This plate lies on the arm roots of a racing quadcopter and is the floor of its electronics bay. Measured from its centre, with y toward the tail, M3 arm screws come up at (±11.2, ±22.4) and go on into 5 mm standoffs above; M3 board screws come up at (±10, ±10) and must stay put when their nuts are off. Two 5.94 mm plugs of a tie piece, whose 2 mm thick bar lies on top along y and is up to 8.2 mm wide, pass through at (0, ±14.2). Behind y = 24.5 a capacitor of 10.8 mm diameter lies lengthwise on the plate and needs tying down with a 2.5 mm cable tie. A camera mount stands on the plate's front end, with its rings round the two front standoffs. A 100 N crash push at a motor, 72 mm from its arm screw, pries at the plate from below. We build 300 craft a year.

Eight screws need threads here, yet a 1.9 mm sheet would hold under four turns of M3. The holes are therefore 4.2 mm, for hardened press nuts with 4.24 mm serrations, with a 0.3 mm lead-in. The nuts' flanges sit on top, so a screw pulled from below draws them tighter on to the plate.

I rout the plate from 7075-T6 sheet, all from one face. Ears of 4.7 mm radius back the arms where they pry, and bosses of 4.4 mm radius surround the board screws. The plug holes are 6.1 mm, a loose 0.16 mm over the plugs, so that the plugs find their place in the arm roots and not in this plate.

A rounded tail reaches y = 30.2 under the capacitor's front end, with two slots of 4.4 × 1.8 mm for the tie. Four windows between the holes save mass.

CAD program (CadQuery, mm):

```python
"""Middle plate."""

import math
import cadquery as cq

POST_X, POST_Y = 11.2, 22.4            # standoffs
STACK_XY = 10                          # 20 x 20 stack
KEY_Y = 14.2                           # keystone plugs
CORNERS = [(1, -1), (-1, -1), (-1, 1), (1, 1)]  # front left, front right, rear right, rear left
LEAD_IN = 0.3
PLATE_T = 1.9
MIDDLE_EAR_R, MIDDLE_WAIST, MIDDLE_TAIL = 4.7, 12.8, 30.2
TIE_X, TIE_Y, TIE_SLOT = 3.4, 26, (4.4, 1.8)
NUT_SHANK_D = 4.2
PLUG_D = 6
POSTS = [(sx * POST_X, sy * POST_Y) for sx, sy in CORNERS]
STACK = [(sx * STACK_XY, sy * STACK_XY) for sx, sy in CORNERS]
KEYS = [(0, -KEY_Y), (0, KEY_Y)]


def belt(circles):
    """The outline of a belt led anticlockwise round circles (x, y, r); r < 0 is a hollow."""
    runs = []
    for (x0, y0, r0), (x1, y1, r1) in zip(circles, circles[1:] + circles[:1]):
        way = math.atan2(y1 - y0, x1 - x0) - math.asin(max(-1, min(1, (r1 - r0) / math.hypot(x1 - x0, y1 - y0))))
        out = cq.Vector(math.sin(way), -math.cos(way))
        leave, arrive = cq.Vector(x0, y0) + out * r0, cq.Vector(x1, y1) + out * r1
        runs.append((leave, arrive if (arrive - leave).Length > 1e-4 else leave, way))
    start = runs[-1][1]
    outline = cq.Workplane("XY").moveTo(start.x, start.y)
    for (x, y, r), (_, _, before), (leave, end, after) in zip(circles, runs[-1:] + runs, runs):
        half = before + math.copysign((math.copysign(1, r) * (after - before)) % math.tau, r) / 2
        outline = outline.threePointArc((x + r * math.sin(half), y - r * math.cos(half)), (leave.x, leave.y))
        if (end - leave).Length > 1e-4:
            outline = outline.lineTo(end.x, end.y)
    return outline.close()


def hollow(first, second, radius):
    """The hollow that touches two circles which follow each other on a belt."""
    a, b = cq.Vector(*first[:2]), cq.Vector(*second[:2])
    span, ra, rb = (b - a).Length, first[2] + radius, second[2] + radius
    along, way = (ra ** 2 - rb ** 2 + span ** 2) / (2 * span), (b - a).normalized()
    centre = a + way * along + cq.Vector(way.y, -way.x) * math.sqrt(ra ** 2 - along ** 2)
    return centre.x, centre.y, -radius


def run_out(circle, level, radius):
    """How far from a circle's centre a fillet meets a straight edge that lies level from that centre."""
    return math.sqrt((circle + radius) ** 2 - (level + radius) ** 2)


def both_sides(half):
    """A left-hand half outline, front to rear, with its mirror image."""
    return half + [(-x, y, r) for x, y, r in reversed(half) if abs(x) > 1e-6]


def both_ends(quarter):
    """A rear left quarter outline, with its mirror image in front."""
    return [(x, -y, r) for x, y, r in reversed(quarter) if abs(y) > 1e-6] + quarter


ear, boss = (POST_X, POST_Y, MIDDLE_EAR_R), (STACK_XY, STACK_XY, 4.4)
waist = (MIDDLE_WAIST + 6, STACK_XY - run_out(boss[2], MIDDLE_WAIST - STACK_XY, 6), -6)
side = both_ends([waist, boss, hollow(boss, ear, 12), ear])
nose = hollow((-POST_X, -POST_Y, MIDDLE_EAR_R), side[0], 30)  # under the camera mount
plate = belt(both_sides([nose, *side, (4.5, MIDDLE_TAIL - 10, 10)])).extrude(PLATE_T)

for corners in (
    [(4, -2), (9, -6), (9, 6), (4, 2)],
    [(5, 18.8), (0, 22.4), (-5, 18.8)],
):
    window = cq.Workplane("XY").polyline(corners).close().extrude(PLATE_T).edges("|Z").fillet(1)
    plate = plate.cut(window).cut(window.rotate((0, 0, 0), (0, 0, 1), 180))

result = (
    plate.faces(">Z").workplane(origin=(0, 0, 0))
    .pushPoints([(-TIE_X, TIE_Y), (TIE_X, TIE_Y)])  # for the capacitor's cable tie
    .slot2D(*TIE_SLOT, 90)
    .cutThruAll()
    .pushPoints(POSTS + STACK)
    .cskHole(NUT_SHANK_D, NUT_SHANK_D + 2 * LEAD_IN, 90)
    .pushPoints(KEYS)
    .cskHole(PLUG_D + 0.1, PLUG_D + 0.1 + 2 * LEAD_IN, 90)
)
```
